- Joins a hub-motor wheel to its suspension and houses the brake; for front right and rear left corners.
- Datum: axle and wheel-side face. Seen from the wheel, the robot's middle is to the right. Positions are (right, up); depths run inboard.
- Knee pin: 10 mm, pressed in at (64, 12), between bush flanges 20.2 apart, centred 14 deep.
- Coil-over and link pin: 10 mm at (6, 70), in a 10.4 slot centred 22 deep; the link sits on the same pin, centred 1 deep.
- Spindle: 98 flange, 77.94 pilot 2 long, six M4 threads on radius 43.5.
- Brake: 76 x 22, three M4 threads on radius 32.
- Encoder cap: 23.94 pilot, three M3 screws on radius 16.5.
- Three leads leave through an M12 x 1.5 gland towards a port at (152, 94), below the link.
- Loads: 19 N m, 480 N from the spring, 600 N from the link.
- Road spray. 200 a year.

The brake sets the size. A 78 mm bore, 29 mm deep, takes it with 1 mm all round, and the same bore centres the spindle. A 10 mm wall holds the six spindle screws and brings the drum to the spindle's 98 mm.

I mill it from 6061-T6 and clear-anodise it. Brake room, pilots and pin bores are cut from the wheel's side together, so axle and suspension pins stay parallel.

The knee ear is 20 mm thick to fill the fork between its bush flanges; its bore is 9.98 mm for the press fit. The upper lug is 10 mm thick. Even if spring and link pulled the same way, it would see (480 + 600) / 100 mm² = 11 MPa of direct pull beside the pin. The link pulls 21 mm outboard of the lug, which bends it too: at most 600 x 21 / 167 mm³ = 76 MPa more. The 87 MPa in all is a third of the alloy's 276 MPa yield.

The gland has a flat pad aimed 42° above level, which sends the cable out between link and arm. A 10.4 mm channel takes the leads past the brake. A 3 mm groove in the 5 mm floor brings the encoder's lead out beneath it.

The model, in OpenSCAD:

```openscad
// Mirrored carrier. z = 0 is the wheel-side face and x points away from the robot's middle; the last step mirrors the part, so its y points down.

$fn = 96;
FINE = 192;  // facets of the large circles
EPS = 0.01;

CLEAR_4 = 4.5;
LEAD = 0.5;  // lead-in chamfer
TYRE_D = 200;
AXLE = [280, TYRE_D / 2];  // distance from the robot's middle (half the wheelbase), and height; KNEE and EYE likewise
KNEE = [216, 112];
EYE = [274, 170];
PIN_D = 10;
TIGHT = 0.02;
BEAM_X = 309;
YOKE_T = 20;
LUG_T = 10;
LUG_R = 10;
LUG_X = BEAM_X + YOKE_T - LUG_T;
SHOCK_X = LUG_X + LUG_T / 2;
ARM_X = 332;
ARM_END_R = 13;
TONGUE_T = 20;
DRIVE_X = 346;
CARRIER_R = 49;
CARRIER_T = 34;
CARRIER_FLOOR = 5;
BRAKE_ROOM = 78;
GLAND_ANGLE = 138;
GLAND_PAD = 58;
GLAND_Z = -9;
CAP_PILOT = 24;

function circle_of(radius, count, first = 0) =
    [for (k = [0 : count - 1]) radius * [cos(first + k * 360 / count), sin(first + k * 360 / count)]];

SPINDLE_SCREWS = circle_of(43.5, 6, 30);  // these turn with the gland
BRAKE_SCREWS = circle_of(32, 3, 60);
CAP_SCREWS = circle_of(16.5, 3, 60);

GLAND_THREAD = 19;
SPINDLE_SINK = [7.5, 4.5];
CHANNEL = [25, 10.4];
GROOVE = [0, 7];
GROOVE_DEEP = 3;
BRAKE_SINK = 9;
EAR_FILLET = 6.5;

knee = KNEE - AXLE;
eye = EYE - AXLE;
floor_z = CARRIER_FLOOR - CARRIER_T;

CARRIER_BORES = [
    [knee, PIN_D - TIGHT, ARM_X - DRIVE_X, TONGUE_T],
    [eye, PIN_D, SHOCK_X - DRIVE_X, LUG_T]
];

// Places on a face that looks up.
module above(points, z)
    for (p = points) translate([p.x, p.y, z]) children();

// Places on a face that looks down.
module below(points, z)
    above(points, z) rotate([180, 0, 0]) children();

module hole(d, depth)
    translate([0, 0, -depth]) cylinder(d = d, h = depth + EPS);

module countersink(bore, top) {
    deep = (top - bore) / 2;
    translate([0, 0, -deep]) cylinder(d1 = bore, d2 = top + 2 * EPS, h = deep + EPS);
}

module lead_in(d)
    countersink(d, d + 2 * LEAD);

// Two circles and the straight flanks between them.
module lever(a, ra, b, rb)
    hull() {
        translate(a) circle(ra);
        translate(b) circle(rb);
    }

// The round housing, drawn out to a flat pad for the gland.
module carrier_drum()
    rotate(GLAND_ANGLE) hull() {
        circle(CARRIER_R, $fn = FINE);
        translate([GLAND_PAD - 1, -10]) square([1, 20]);
    }

// An ear on the drum, with its inner corners filleted.
module ear(middle, t)
    translate([0, 0, middle])
        linear_extrude(t, center = true)
            offset(r = -EAR_FILLET) offset(delta = EAR_FILLET) {
                carrier_drum();
                children();
            }

// A channel from that radius out to the gland.
module lead_way(way)
    lever([way[0], 0], way[1] / 2, [41, 0], way[1] / 2);

// x points away from the robot's middle and y up.
module carrier()
    difference() {
        union() {
            translate([0, 0, -CARRIER_T]) linear_extrude(CARRIER_T) carrier_drum();
            ear(ARM_X - DRIVE_X, TONGUE_T) lever([-32, 0], 17, knee, ARM_END_R);
            ear(SHOCK_X - DRIVE_X, LUG_T) lever([8, 28], 20, eye, LUG_R);
        }

        rotate(GLAND_ANGLE) {
            hole(BRAKE_ROOM, -floor_z, $fn = FINE);
            // the leads' way past the brake
            translate([0, 0, floor_z]) linear_extrude(-floor_z + EPS) lead_way(CHANNEL);
            // the encoder lead's groove under it
            translate([0, 0, floor_z - GROOVE_DEEP]) linear_extrude(GROOVE_DEEP + EPS) lead_way(GROOVE);
            hole(CAP_PILOT, CARRIER_T + EPS);
            lead_in(BRAKE_ROOM, $fn = FINE);
            below([[0, 0]], -CARRIER_T) lead_in(CAP_PILOT);
        }

        for (bore = CARRIER_BORES) {
            at = [bore[0]];
            d = bore[1];
            middle = bore[2];
            t = bore[3];
            above(at, 0) hole(d, CARRIER_T + EPS);
            above(at, middle + t / 2) lead_in(d);
            below(at, middle - t / 2) lead_in(d);
        }

        rotate(GLAND_ANGLE) {
            below(SPINDLE_SCREWS, -CARRIER_T) {
                hole(CLEAR_4, CARRIER_T + EPS);
                hole(SPINDLE_SINK[0], SPINDLE_SINK[1]);
            }
            below(BRAKE_SCREWS, -CARRIER_T) {
                hole(CLEAR_4, CARRIER_FLOOR + EPS);
                countersink(CLEAR_4, BRAKE_SINK);
            }
            below(CAP_SCREWS, -CARRIER_T) hole(3, CARRIER_FLOOR + EPS);
            translate([GLAND_PAD, 0, GLAND_Z]) rotate([0, 90, 0]) hole(12, GLAND_THREAD);
        }
    }

mirror([0, 1, 0]) carrier();
```
